Warm air leaves a finned heat sink in a laser head and has to reach all the slots in the rear panel, without spilling back into the head. Take the floor as z 0, the sink's rear face as y 0 and the head's middle as x 0.

The sink's plate spans z 30.5 to 36.5, with M3 threads at x -33 and 13, z 33.5. Its fins fill x -42 to 22 above that, up to z 70.5. A shroud of 1.5 mm sheet covers them, with 1 mm of air over their tips, and ends at y 0. The panel's inner face is at y 12 and carries a 3 mm foam strip, to be squeezed to 2. Its slots cover x ±26.5 and z 2 to 86. The laser's foot, 4 high, sticks out along the floor from x -36.7 to 11.3 as far as y 10. Stay between x -47, where a rail on the floor begins, and 31, and under z 95. A rib of the cover also fills the upper left corner, left of x -43 and above z 89.5. The air is some 6 K over the room, at 80 Pa at most. Quantity: 2,000 a year.

The outlet is much taller than the fins, so the air needs a shallow chamber in which to spread. A tray does it: a face against the sink and three flanges toward the panel, with the head's floor as the fourth side. At 80 Pa there is hardly any load, and 1.5 mm 5052, cut by laser and bent, is stiff enough.

The flanges stand at x -45.5 and 29 and at z 89, outside all the slots. They end at y 10, which leaves the foam its 2 mm. A window of about 60 x 32 in the face lets the fins' air in, and two M3 screws below it hold the tray to the sink's plate.

The lower edge has a notch for the laser's foot with 0.3 all round, and the tray itself stands 0.3 off the floor. The two upper corners stay open between the bends. They leak a little, and I accept that rather than weld them.

The part in CadQuery (millimetres):

```python
"""Plenum. A tray between the shroud's end and the rear panel; the floor is its fourth side."""

import cadquery as cq

BEAM_X = -12
LASER_X = BEAM_X - 0.7  # the laser's middle; a slanted glass further on shifts its beam by so much
LASER_W = 48
LASER_H = 30.5
LASER_FOOT_T = 4
SINK_X, SINK_T, FIN_T, FIN_PITCH, FIN_H, FINS = -10, 6, 0.7, 3.5, 34, 19
SINK_W = (FINS - 1) * FIN_PITCH + FIN_T
SHROUD_T = 1.5
SHROUD_H = SINK_T + FIN_H + 1 + SHROUD_T
PLENUM_X, PLENUM_Z, PLENUM_D, PLENUM_T = (-45.5, 29), (0.3, 89), 10, 1.5  # spreads the fins' air over all nine rear slots
PLENUM_WINDOW = (-38, SINK_X + SINK_W / 2), (LASER_H + SINK_T + 3, LASER_H + SHROUD_H - SHROUD_T)  # x and z
PLENUM_PLAY, PLENUM_SCREW_X = 0.3, (-23, 23)  # round the laser's foot; its screws count from the sink's middle
CLEARANCE = {2: 2.2, 2.5: 2.9, 3: 3.4, 4: 4.5, 5: 5.5}
SIDES = (-1, 1)


def slab(x, y, z):
    """A block between two values on each axis."""
    return (
        cq.Workplane("XY")
        .box(x[1] - x[0], y[1] - y[0], z[1] - z[0], centered=False)
        .translate((x[0], y[0], z[0]))
    )


(left, right), (bottom, top) = PLENUM_X, PLENUM_Z
bend = 2 * PLENUM_T  # outer radius; the inner one is one thickness

# wall against the sink, with the left and right flanges
sides = (
    cq.Workplane("XY", origin=(0, 0, bottom))
    .moveTo(left, PLENUM_D)
    .lineTo(left, bend)
    .tangentArcPoint((left + bend, 0), relative=False)
    .lineTo(right - bend, 0)
    .tangentArcPoint((right, bend), relative=False)
    .lineTo(right, PLENUM_D)
    .lineTo(right - PLENUM_T, PLENUM_D)
    .lineTo(right - PLENUM_T, bend)
    .tangentArcPoint((right - bend, PLENUM_T), relative=False)
    .lineTo(left + bend, PLENUM_T)
    .tangentArcPoint((left + PLENUM_T, bend), relative=False)
    .lineTo(left + PLENUM_T, PLENUM_D)
    .close()
    .extrude(top - bend - bottom)
)

# upper flange, with a part of the wall below it
upper = (
    cq.Workplane("YZ", origin=(left + bend, 0, 0))
    .moveTo(0, top / 2)
    .lineTo(0, top - bend)
    .tangentArcPoint((bend, top), relative=False)
    .lineTo(PLENUM_D, top)
    .lineTo(PLENUM_D, top - PLENUM_T)
    .lineTo(bend, top - PLENUM_T)
    .tangentArcPoint((PLENUM_T, top - bend), relative=False)
    .lineTo(PLENUM_T, top / 2)
    .close()
    .extrude(right - left - 2 * bend)
)

window = slab(PLENUM_WINDOW[0], (0, PLENUM_T), PLENUM_WINDOW[1])
foot = slab(
    [LASER_X + side * (LASER_W / 2 + PLENUM_PLAY) for side in SIDES],
    (0, PLENUM_T),
    (0, LASER_FOOT_T + PLENUM_PLAY),
)
screw_holes = (
    cq.Workplane("XZ", origin=(SINK_X, 0, LASER_H + SINK_T / 2))
    .pushPoints([(x, 0) for x in PLENUM_SCREW_X])
    .circle(CLEARANCE[3] / 2)
    .extrude(-PLENUM_T)
)

plenum = sides.union(upper).cut(window).cut(foot).cut(screw_holes)

result = plenum
```
